Two of these hold a drawer shut and serve as its handles, so we need 8,000 a year, one design for left and right. It opens and closes with a quarter turn by two fingers, stays as set and has a firm stop at both ends.

Measured in mm back from the panel's front face: the panel is 1.2 thick, with a 7.6 hole. A quarter slot round that hole, radius 5.55 to 7.75, has ends that stop a lug 3.6 wide. A fixed steel tab stands at 3 to 4, with an 8.4 hole centred 1.6 below the lock's axis. Open, the lock must pass through the tab; shut, it must hold behind it against 50 N.

A fixed bracket stands 9 mm outboard of the axis, and a screw head 5.5 across lies 12.5 mm below it. The lock goes in from the front of the panel.

The offset hole in the tab suggests an eccentric disc. Mine is 7.2 mm across and set 1.8 mm off the axis. Pointing down it passes the hole; turned level it overlaps the tab by 1.8 mm. It also fits through the panel's 7.6 mm hole if the lock is held off-centre, so knob, stem and disc can be one moulding.

PA6-GF30 is stiff enough for that. The 50 N acts about 4.2 mm from the axis and puts 33 MPa of bending and 4 MPa of tension into the 4 mm stem. The mould parts in the plane of wing and disc.

The knob is 17 mm across, which clears the bracket and the screw, and its wing stands 10 mm proud for two fingers. A lug under the knob runs in the quarter slot. An 8 x 1.5 O-ring squeezed into a 1.2 mm gap keeps the lock as set. An E-clip on the stem holds it in the panel.

The part in CadQuery (millimetres):

```python
"""Lock. Open: the pawl points down, the stop lug up."""

import cadquery as cq

T = 1
TAB_Y = 3
KEEP_DROP = 1.8
PANEL_T = 1.2
LOCK_HOLE = 7.6
LUG_W, LUG_SLOT_R = 3.6, (5.55, 7.75)  # under each knob, a slot ends the lock's quarter turn
KNOB_D, KNOB_T, WING_T, WING_H = 17, 1.4, 2.6, 10
ORING_D = 8
ORING_GAP = 1.2
STEM_D, COLLAR_D, PAWL_D, PAWL_T, E_CLIP_T = 4, 5.2, 7.2, 2.5, 0.7
LOCK_PLAY, PAWL_PLAY = 0.2, 0.4
PAWL_Y = TAB_Y + T + PAWL_PLAY


def turned(*points):
    """Solid turned about the y axis from corners (radius, y)."""
    return cq.Workplane("XY").polyline(points).close().revolve(360, (0, 0, 0), (0, 1, 0))


r, back, face, pad = KNOB_D / 2, -ORING_GAP, -ORING_GAP - KNOB_T, -LOCK_PLAY
journal, clip_y, stem, disc = LOCK_HOLE / 2 - LOCK_PLAY, PANEL_T + E_CLIP_T, STEM_D / 2, PAWL_D / 2
near, far = LUG_SLOT_R[0] + 0.25, LUG_SLOT_R[1] - 0.45

# an eccentric disc; its cone finds the tab's hole, its chamfer leads in behind the tab
pawl = turned(
    (0, PAWL_Y - 0.05), (disc - 0.25, PAWL_Y), (disc, PAWL_Y + 0.25), (disc, PAWL_Y + PAWL_T - 1),
    (disc - 0.8, PAWL_Y + PAWL_T - 0.05), (0, PAWL_Y + PAWL_T),
).translate((0, 0, -KEEP_DROP))

# on both sides of the O-ring, they keep the knob from tilting
pads = turned((0, face + 0.2), (r - 0.3, face + 0.7), (r - 0.3, pad - 0.1), (0, pad)).cut(
    cq.Workplane("XZ")
    .polyline([(-r, -near - 0.1), (0, -near), (r, -near - 0.1), (r, near + 0.1), (0, near), (-r, near + 0.1)])
    .close()
    .extrude(-face)
)

wing = (
    cq.Workplane("YZ")
    .polyline([(face + 0.4, 0.6 - r), (face + 0.4, r - 0.6), (face - WING_H, r - 1.5), (face - WING_H, 1.5 - r)])
    .close()
    .extrude(WING_T / 2, both=True)
    .edges("|X and <Y").fillet(3)
    .edges("not(|X or >Y)").fillet(0.8)
)

knob = turned(
    (0, face - 0.4), (r, face), (r, back - 0.05), (ORING_D / 2, back), (ORING_D / 2, -0.35), (journal, -0.35),
    (journal, PANEL_T - 0.15), (stem, PANEL_T - 0.15), (stem, clip_y), (COLLAR_D / 2, clip_y),
    (COLLAR_D / 2, TAB_Y - LOCK_PLAY), (stem, TAB_Y - LOCK_PLAY), (stem, PAWL_Y + 0.5), (0, PAWL_Y + PAWL_T - 0.5),
).edges("%CIRCLE").edges("<Y").fillet(0.6)

lug = cq.Workplane("XY", origin=(0, back, near + 0.05)).box(
    LUG_W, PANEL_T - back, far - near - 0.05, centered=(True, False, False)
)

lock = wing.union(knob).union(pads).union(pawl).union(lug)

result = lock
```
